Hold down a 1.5 kg battery pack inside a dry, sealed robot that bumps over potholes. 200 robots a year.

Datum: the hull's floor, under the pack's middle; mm. The pack is 150 × 76 × 70 high. It lies on two foam pads which, squeezed from 6 to 4, push up with 120 N together; its top is then at 74. Four more pads of the same foam, 25 high by 68 long, go between your part and the pack's four sides, again squeezed to 4. Their middles are 17.5 below the pack's top.

Four M3 studs stand at 180 × 50, with seats 9 above the floor. They may be 0.3 out of place. The pack's 6 mm lead leaves its front face 62 right of the middle, 23.5 below the top. Motors and a circuit board leave 60 free to front and rear.

The pads give the spring, so the cover only has to be a stiff hat at the right height. I fold it from 1.5 mm galvanised sheet, which needs no paint in a dry hull.

The top is 66.5 above the feet, so its underside meets the pack at 74 when the nuts are tight. The pads' 120 N is eight times the pack's weight.

Two legs stand 4 from the pack's ends and two tabs 4 from its long sides, the pads' squeezed thickness. The tabs reach 31 below the pack's top, just past the pads' lower edges at 30. They are 80 wide, so they stop at 40 from the middle and leave the lead free at 62.

The feet turn outwards to the studs, with holes of 3.7 for studs that stand 0.3 out. The top has three 30 mm holes.

The model, in CadQuery:

```python
"""Battery cover. A hat that presses the pack onto two pads; four more, on its legs and tabs, take up the pack's tolerance.
The origin is under the pack's middle, level with the undersides of the feet, 9 above the hull's floor."""

import cadquery as cq

STUD_FLANGE, STUD_HOLE = 1, 3.7  # M3 weld studs stand within 0.3 of their places
HULL_Z = 51
HULL_T = 1.5
FLOOR_Z = HULL_Z + HULL_T
FLOOR_SPACER = 8
MOUNT_Z = FLOOR_Z + STUD_FLANGE + FLOOR_SPACER
BATTERY = (150, 76, 70)
PAD_GAP = 4
COVER_T, COVER_FOOT, COVER_TAB, COVER_TAB_W, COVER_STUDS = 1.5, 18, 32, 80, (180, 50)
BATTERY_Z = FLOOR_Z + PAD_GAP
COVER_H = BATTERY_Z + BATTERY[2] + COVER_T - MOUNT_Z

# The middle of the folded sheet; every inside radius is one thickness.
t = COVER_T
x, y, top = BATTERY[0] / 2 + PAD_GAP + t / 2, BATTERY[1] / 2 + PAD_GAP + t / 2, COVER_H - t / 2

hat = (
    cq.Workplane("XZ")
    .moveTo(0, COVER_H)
    .hLineTo(x - 1.5 * t)
    .tangentArcPoint((2 * t, -2 * t))
    .vLineTo(2 * t)
    .tangentArcPoint((t, -t))
    .hLineTo(x + COVER_FOOT)
    .vLineTo(0)
    .hLineTo(x + 1.5 * t)
    .tangentArcPoint((-2 * t, 2 * t))
    .vLineTo(COVER_H - 2 * t)
    .tangentArcPoint((-t, t))
    .hLineTo(0)
    .mirrorY()
    .extrude(y - 4 * t, both=True)
)

tabs = (
    cq.Workplane("YZ")
    .moveTo(0, COVER_H)
    .hLineTo(y - 1.5 * t)
    .tangentArcPoint((2 * t, -2 * t))
    .vLineTo(top - COVER_TAB)
    .hLine(-t)
    .vLineTo(COVER_H - 2 * t)
    .tangentArcPoint((-t, t))
    .hLineTo(0)
    .mirrorY()
    .extrude(COVER_TAB_W / 2, both=True)
)

cover = (
    hat.union(tabs)
    .copyWorkplane(cq.Workplane("XY"))
    .rect(*COVER_STUDS, forConstruction=True)
    .vertices()
    .circle(STUD_HOLE / 2)
    .cutBlind(t)
    .copyWorkplane(cq.Workplane("XY", origin=(0, 0, COVER_H)))
    .rarray(BATTERY[0] / 3, 1, 3, 1)
    .circle(15)
    .cutBlind(-t)
)

result = cover
```
